Two small gear motors in a robot hand each turn a rope drum beside them. I'd like you to design the gear for the motor's shaft. The drum's wheel will be cut to match yours.

The drum's axis is parallel to the shaft, 16.5 mm away, and should turn at nearly the motor's speed. The shaft is 4.98 mm across, with one flat 1.99 mm from its centre. It stands 3 mm out of a collar and has an M3 thread in its end for a retaining screw. Keep the gear within 4 mm of the collar and within 9.5 mm of the shaft's axis.

The motor drives with 0.86 N m. When someone forces the hand open, the gear has to hold 3.1 N m. It turns about one revolution to and fro per grasp, for 100,000 grasps, with grease, from -20 to 60 °C. Quantity is 6,000 a year.

Start from the centres: 27 and 28 teeth of module 0.6 give 0.6 × 55 / 2 = 16.5 mm, with standard teeth and a ratio close to one. The tip radius is 8.7 mm, inside the room.

The forced load decides the material. At a pitch radius of 8.1 mm, 3.1 N m is 383 N on a tooth. With a form factor of 0.35, the root sees 383 / (3.3 × 0.6 × 0.35) = 550 MPa, against about 150 MPa when driving. So the gear is 42CrMo4, turned, broached, hobbed and then hardened.

The gear is 3.3 mm wide, 0.3 mm more than the shaft's length, so the retaining screw clamps it against the collar before it meets the shaft's end. The D-shaped bore is 5.04 mm with its flat at 2.02 mm: it slides on by hand, and the flat carries the torque. The teeth are thinned by 0.06 mm for backlash, so that small errors in the centre distance don't jam the pair.

The part in CadQuery (millimetres):

```python
"""Pinion."""

import math
import cadquery as cq

MODULE = 0.6
PINION_TEETH = 27
GEAR_W = 3.3
BACKLASH = 0.06
PINION_PLAY = 0.04
SHAFT_D = 5
SHAFT_FLAT = 2


def turned(point, angle, about=(0, 0)):
    """A point (x, y), turned counterclockwise about the origin by an angle in degrees, then shifted by about."""
    c, s = math.cos(math.radians(angle)), math.sin(math.radians(angle))
    return about[0] + point[0] * c - point[1] * s, about[1] + point[0] * s + point[1] * c


def gear_face(teeth):
    """Involute teeth of 20 degrees, the first on the x axis."""
    pitch_r, pressure = MODULE * teeth / 2, math.radians(20)
    base_r, tip_r, root_r = pitch_r * math.cos(pressure), pitch_r + MODULE, pitch_r - 1.25 * MODULE
    involute = lambda r: math.tan(a := math.acos(min(base_r / r, 1))) - a
    half = lambda r: math.degrees((math.pi * MODULE / 2 - BACKLASH) / (2 * pitch_r) + involute(pitch_r) - involute(r))
    radii = [base_r + (tip_r - base_r) * t * t for t in (0, 0.4, 0.6, 0.8, 1)]
    foot = half(base_r) + math.degrees(0.2 * MODULE / root_r)
    face = cq.Workplane("XY").moveTo(*turned((root_r, 0), -foot))
    for k in range(teeth):
        on = lambda r, angle: turned((r, 0), 360 * k / teeth + angle)
        face = (
            face.lineTo(*on(base_r, -half(base_r)))
            .spline([on(r, -half(r)) for r in radii[1:]], includeCurrent=True)
            .threePointArc(on(tip_r, 0), on(tip_r, half(tip_r)))
            .spline([on(r, half(r)) for r in radii[-2::-1]], includeCurrent=True)
            .lineTo(*on(root_r, foot))
            .threePointArc(on(root_r, 180 / teeth), on(root_r, 360 / teeth - foot))
        )
    return face.close()


def d_face(d, flat):
    """A round with one flat, toward +x."""
    y = math.sqrt((d / 2) ** 2 - flat**2)
    return cq.Workplane("XY").moveTo(flat, y).threePointArc((-d / 2, 0), (flat, -y)).close()


teeth = PINION_TEETH
bore = SHAFT_D + PINION_PLAY
flat = SHAFT_FLAT + PINION_PLAY / 2

result = gear_face(teeth).extrude(GEAR_W).cut(d_face(bore, flat).extrude(GEAR_W))
```
